Each arm of a drone plugs into the hub through this part. Datum: the hub's outer face, 46 mm across; x runs outward.

- The hub has a 38.4 mm bore, 40 mm deep, with a wedge at the top of its inner end, 6 mm wide at the root and 3 mm long, to set the angle.
- From inside, a bracket's 33.6 mm spigot enters by 20 mm.
- The arm's plug, 33.95 mm, enters by 45 mm; its flange seats at x = 54.
- A key of 4 mm is needed at the top, x = 27, reaching in to 14.2 mm from the axis.
- A floating contact carrier, 32.8 mm across, sits from x = −10 to 6.5 and is held by an M3 screw from below at x = 3. Its leads pass inward.
- An M42 × 1.5 collar, its mouth at x = 40.5, closes over an O-ring of 39.5 × 1.5 mm.
- Bending is 29 N m at the datum. Rain. 360 a year.

The fits are all round and coaxial, so the part is turned, from thick tube to save drilling. The 34 mm bore is cut from both ends and leaves a 2 mm web with a 28 mm hole. The contact carrier rests on it and the leads pass through.

The tail is 38 mm across, with 0.2 mm for glue and a 2 mm wall. Bending there gives 29 N m / 1,934 mm³ = 15 MPa, so stiffness and thread depth set the sizes, not strength. The 46 mm stub forms a shoulder against the hub.

A spot face at the top leaves 4.4 mm of thread for an M4 × 8 screw, whose end is the key. A 0.8 mm nylon washer under its head keeps the rain out and sets the reach: 21.4 + 0.8 − 8 = 14.2 mm from the axis. A 6 mm notch in the tail meets the hub's wedge and closes without play. Behind the M42 thread, a 3 mm relief ends the thread and holds the O-ring.

CAD program (build123d, mm):

```python
"""Hub socket, turned; its tail is bonded into the hub"""

from build123d import *

STUB_D = 46
SLEEVE_L = 40  # length of the tail, bonded into the hub's bore
SOCKET_TAIL_D, SOCKET_STUB_L, SOCKET_L = 38, 40, 54
SOCKET_BORE, SOCKET_SEAT, SOCKET_WEB, SOCKET_WEB_D = 34, -10, 2, 28  # 34 H8
THREAD_D = 42
RELIEF_D = 39.8
RELIEF_W = 3
NOTCH_W, NOTCH_L = 6, 6
KEY_X = 27
KEY_SEAT = 21.4
KEY_SPOT_D = 10
SOCKET_SET_X = 3
UP = (Align.CENTER, Align.CENTER, Align.MIN)
DOWN = (Align.CENTER, Align.CENTER, Align.MAX)


def outline(points, plane=Plane.XZ):
    """A closed section of straight lines."""
    with BuildSketch(plane) as sketch:
        with BuildLine():
            Polyline(*points, close=True)
        make_face()
    return sketch.sketch


def socket_profile():
    """Outside of the socket from its tail to its nose, as (x, radius)."""
    tail, stub, relief, thread = SOCKET_TAIL_D / 2, STUB_D / 2, RELIEF_D / 2, THREAD_D / 2
    return [(-SLEEVE_L, tail - 0.6), (0.6 - SLEEVE_L, tail), (0, tail), (0, stub), (SOCKET_STUB_L - 0.3, stub), (SOCKET_STUB_L, stub - 0.3), (SOCKET_STUB_L, relief),
            (SOCKET_STUB_L + RELIEF_W, relief), (SOCKET_STUB_L + RELIEF_W, thread), (SOCKET_L - 1, thread), (SOCKET_L, thread - 1)]


bore, web = SOCKET_BORE / 2, SOCKET_WEB_D / 2
inside = [(SOCKET_L, bore + 0.6), (SOCKET_L - 1.6, bore), (SOCKET_SEAT, bore), (SOCKET_SEAT, web), (SOCKET_SEAT - SOCKET_WEB, web), (SOCKET_SEAT - SOCKET_WEB, bore), (-SLEEVE_L, bore)]
with BuildPart() as socket:
    revolve(outline(socket_profile() + inside, Plane.XY), Axis.X)
    with Locations((KEY_X, 0, KEY_SEAT)):
        Cylinder(KEY_SPOT_D / 2, 3, align=UP, mode=Mode.SUBTRACT)
        Cylinder(2, KEY_SEAT, align=DOWN, mode=Mode.SUBTRACT)
    with Locations((SOCKET_SET_X, 0, 0)):  # reached from below, to change the contacts
        Cylinder(1.5, STUB_D, align=DOWN, mode=Mode.SUBTRACT)
    with BuildSketch():
        with Locations((-SLEEVE_L, 0)):
            SlotOverall(2 * NOTCH_L, NOTCH_W)
    extrude(amount=STUB_D, mode=Mode.SUBTRACT)

result = socket.part
```
